In a flapping toy, an acetal column 7.4 mm across slides up and down and carries both wings. If it tilts, the wings flap unevenly. Please design the cross-member that guides it and also joins legs to torso at the front.

Datum: the column's axis, at mid-height of the member.
- Leg pins come from below at 24 mm left and right; torso pins from above at 16 mm left and right. All are 4.8 mm with ribs to 4.93, collars 6.0 mm, lips 5.5 mm.
- The legs' top faces lie 4.1 mm below the datum, the torso's underside 4.1 mm above. Each pin's lips open 7.1 mm past the middle of its joint gap.
- Around the column the torso is open for 12 mm each side.
- A wide head on the column comes down to 7.0 mm above the datum.

Tilt: 2 degrees at most. A stalled drive pulls the column sideways with up to 14.5 N, 21.7 mm below the datum, near the bottom of the stroke. It runs dry. 10,000 a year.

Tilt decides this piece. A plain 7.8 mm beam gives a short bearing, so the sleeve rises 2.4 mm above it through the torso's opening. It is 10.2 mm long and stops 0.7 mm under the column's head.

The bore is 7.6 mm, 0.2 mm over the column. It stays parallel for 5 mm, where two core pins meet, and drafts 0.76 degrees below that and 0.65 above. Tilt comes to about 0.25 / 9.6, or 1.5 degrees. Both mouths have 0.3 mm lead-ins.

The sleeve is 9.6 mm outside, leaving about 1 mm of wall. A stall puts 14.5 x (21.7 + 6) / 9.6 = 42 N on its lower edge; that needs a test.

Six counterbored holes at 8 mm pitch flank the sleeve, four of them for the pins. ABS suits the beam and gives the acetal column an unlike partner. It is injection moulded in one piece, so the sleeve needs no fitting.

The model, in build123d:

```python
"""Guide."""

from functools import cache
from math import radians, tan
from build123d import *

PITCH = 8
THICK = 7.8  # along a hole
WIDE = 7.4
HOLE, HOLE_WAIST = 4.9, 4.84  # at the mouths, and in the middle where the core pins meet
SINK, SINK_DEEP = 6.2, 0.8  # counterbore for collars and lips
DRAFT = 0.6
EDGE = 0.25
LEAD_IN = 0.3
GUIDE_HOLE, GUIDE_RING, GUIDE_RISE = WIDE + 0.2, 9.6, 2.4  # the sleeve ends 0.7 under the column's head at its lowest
GUIDE_LAND = 5  # the sleeve's bore is parallel where its two core pins meet, and drafted beyond


@cache
def pin_hole(length=THICK, waist=HOLE_WAIST):
    """A pin hole along z, counterbored at both ends."""
    floor = length / 2 - SINK_DEEP
    half = [(HOLE / 2, floor), (SINK / 2, floor), (SINK / 2 + 0.02, length / 2), (0, length / 2)]
    with BuildPart() as hole:
        with BuildSketch(Plane.XZ):
            Polygon(*[(r, -z) for r, z in reversed(half)], (waist / 2, 0), *half, align=None)
        revolve(axis=Axis.Z)
    return hole.part


def drafted(outline, thick, edge=EDGE):
    """A slab about z = 0 that draws from its middle plane."""
    with BuildPart() as slab:
        extrude(outline, amount=thick / 2, dir=(0, 0, 1), taper=DRAFT)
        if edge:
            fillet(slab.edges().group_by(Axis.Z)[-1], edge)
        mirror(about=Plane.XY)
    return slab.part


def slot(holes):
    with BuildSketch() as outline:
        SlotCenterToCenter((holes - 1) * PITCH, WIDE)
    return outline.sketch


# The front waist beam. In place of its middle hole it has a sleeve, in which the column slides
low, high, lean = -THICK / 2, THICK / 2 + GUIDE_RISE, tan(radians(DRAFT))
bore, ring = GUIDE_HOLE / 2, GUIDE_RING / 2
lower, upper = (bore + (deep - GUIDE_LAND / 2) * lean for deep in (-low, high))
with BuildPart() as guide:
    add(drafted(slot(7), THICK))
    with BuildSketch(Plane.XZ):
        Polygon((0, low), (ring + low * lean, low), (ring, 0), (ring - high * lean, high), (0, high), align=None)
    revolve(axis=Axis.Z)
    with GridLocations(4 * PITCH, 0, 2, 1), GridLocations(PITCH, 0, 3, 1):
        add(pin_hole(), mode=Mode.SUBTRACT)
    with BuildSketch(Plane.XZ):
        Polygon((0, low), (lower + LEAD_IN, low), (lower, low + LEAD_IN), (bore, -GUIDE_LAND / 2), (bore, GUIDE_LAND / 2),
                (upper, high - LEAD_IN), (upper + LEAD_IN, high), (0, high), align=None)
    revolve(axis=Axis.Z, mode=Mode.SUBTRACT)

result = guide.part
```
